The hinged handle of a lifting frame is held by two clamp blocks, and they need something solid to be screwed to at the end of a steel tube.

Work from the tube's centre line. The tube is 50 mm wide and 40 mm high with 2 mm walls. The clamp blocks are 20 mm wide and 60 mm high, centred 35 mm to the left and right. Each has two M6 screws, 21 mm above and below the centre, that reach 9.8 mm past the block's back face. A locking disc, 64 mm across and 5 mm thick, turns with the handle's tube against the outer side of one block, 45 mm from the centre line. Its rim reaches 19.5 mm behind the face that the tube lies on, and must pass the plate's end. The handle's tube is squeezed between block and plate, so the face must be flat.

A person leaning on the handle turns it with 80 N·m, and one block may have to take all of that. Indoor use, 40 a year.

One block taking 80 N·m over screws 42 mm apart puts up to 1.9 kN on a screw. The thread must hold that without a nut, so the plate is 10 mm thick: the M6 screws engage for almost their whole 9.8 mm and don't come out behind.

S235 is chosen because the plate is welded to the tube's end. It is laser-cut to 88 x 60 mm with 3 mm corners, as high as the blocks. Each end stops 1 mm short of the blocks' outer sides, so the locking disc turns clear of it.

The screws lie 10 mm outside the tube's wall, which leaves room for the weld but bends the plate. Over half its height, 1.9 kN x 10 mm on 500 mm³ gives 38 MPa.

The four threads, at 35 mm to each side and 21 mm up and down, are tapped in a jig after welding, so the two clamps line up on one straight tube.

The model, in CadQuery:

```python
"""Nose plate."""

import cadquery as cq

NOSE_W, NOSE_H, NOSE_T = 88, 60, 10
HINGE_SADDLE_GAP = 42
HINGE_SADDLE_X = 35


def grid(across, along):
    return [(i * across / 2, j * along / 2) for i in (-1, 1) for j in (-1, 1)]


HINGE_SCREWS = grid(2 * HINGE_SADDLE_X, HINGE_SADDLE_GAP)

plate = (
    cq.Workplane("XY")
    .rect(NOSE_W, NOSE_H)
    .extrude(NOSE_T)
    .edges("|Z")
    .fillet(3)
    .faces(">Z")
    .workplane(origin=(0, 0, NOSE_T))
    .pushPoints(HINGE_SCREWS)
    .hole(6)  # M6
)

result = plate
```
